A floor scrubber's suction squeegee has two flexible lips, and this is the leading one: it must let dirty water in from the front while holding enough vacuum for a fan of 11 kPa. It lies against the inside of a curved channel wall, at a radius of 833.5 mm, and the channel is 644 mm wide with its roof 55 mm above the floor. Clamping holes in that wall stand 38 mm above the floor, at 50, 125 and 195 mm either side of the middle, for M3 screws. At work the channel sinks 3 mm further before its support wheels carry it. The lip wipes wet, gritty floors for hours a day; 2,000 a year go into new machines.

The lip must bend by 3 mm over and over and survive grit, which suits natural rubber. I make it 3 mm thick and 55 mm high, so it butts against the channel's roof and just touches the floor before the channel sinks.

A constant thickness means that it can be cut flat on a steel-rule die, with holes and notches in one stroke, and then curved to its seat. It spans 648 mm, 2 mm past the channel at each end.

Eight notches let the water in. Each is 6 mm wide and 9 mm high, so 3 mm of bending doesn't close them. Together they open 8 × 6 × 9 = 432 mm² before the blade bends; between them the rubber stays on the floor and keeps the air speed up.

Six holes of 3.4 mm clear the M3 screws. Wear life is to be tested.

The part in FreeCAD (millimetres):

```python
"""Front blade."""

import math
import FreeCAD as App
import Part
from FreeCAD import Vector

CHANNEL_HALF = 322
CHANNEL_Z = (21, 58)
CHANNEL_WALL = 3
BLADE_T = 3
FRONT_ARC = (-469, 830)
BLADE_SCREW_X = (50, 125, 195)
BLADE_SCREW_Z = 38
SIDES = (1, -1)
Z = Vector(0, 0, 1)


def both(spots):
    return [(side * s[0], *s[1:]) for s in spots for side in SIDES]


def drilled(shape, jig):
    """Cuts round holes (mouth, direction, diameter, depth); in the real blade the die makes them."""
    return shape.cut([Part.makeCylinder(d / 2, depth, at, way) for at, way, d, depth in jig])


def facing(at, way):
    """The place at that point whose z points that way."""
    return App.Placement(at, App.Rotation(Z, way))


def blade_screws(arc, way):
    """Places on the channel's front (way -1) or rear face (way 1), z pointing out of it."""
    radius = arc[1] - way * 0.17
    places = []
    for (x,) in both([(x,) for x in BLADE_SCREW_X]):
        out = Vector(x, math.sqrt(radius ** 2 - x * x), 0)
        places.append(facing(Vector(0, arc[0], BLADE_SCREW_Z) + out, out * way))
    return places


FRONT_BLADE_SCREWS = blade_screws(FRONT_ARC, -1)


def screw_holes(places, d, depth):
    holes = []
    for at in places:
        z_dir = at.Rotation.multVec(Z)
        holes.append((at.Base + z_dir, z_dir * -1, d, depth + 1))
    return holes


BLADE_TOP, SEAT = CHANNEL_Z[1] - CHANNEL_WALL, CHANNEL_WALL + 0.5
FRONT_BLADE = (FRONT_ARC[0], FRONT_ARC[1] + SEAT, BLADE_T, CHANNEL_HALF + 2, 0, BLADE_TOP)
NOTCH, NOTCH_ANGLES = (6, 9), (-12.5, -9, -5.5, -2, 2, 5.5, 9, 12.5)


def rolled_strip(centre, radius, t, half, low, high):
    angle = math.degrees(math.asin(half / (radius + t)))
    inner, outer = centre + radius, centre + radius + t
    section = Part.Face(Part.makePolygon([
        Vector(0, inner, low),
        Vector(0, outer, low),
        Vector(0, outer, high),
        Vector(0, inner, high),
        Vector(0, inner, low),
    ]))
    spindle = Vector(0, centre, 0)
    return section.rotated(spindle, Z, -angle).revolve(spindle, Z, 2 * angle)


blade = rolled_strip(*FRONT_BLADE)
blade = drilled(blade, screw_holes(FRONT_BLADE_SCREWS, 3.4, 9))
notch = Part.makeBox(NOTCH[0], 10, NOTCH[1] + 1, Vector(-NOTCH[0] / 2, FRONT_ARC[0] + FRONT_ARC[1], -1))
blade = blade.cut([notch.rotated(Vector(0, FRONT_ARC[0], 0), Z, angle) for angle in NOTCH_ANGLES])

result = blade
Part.show(result)
```
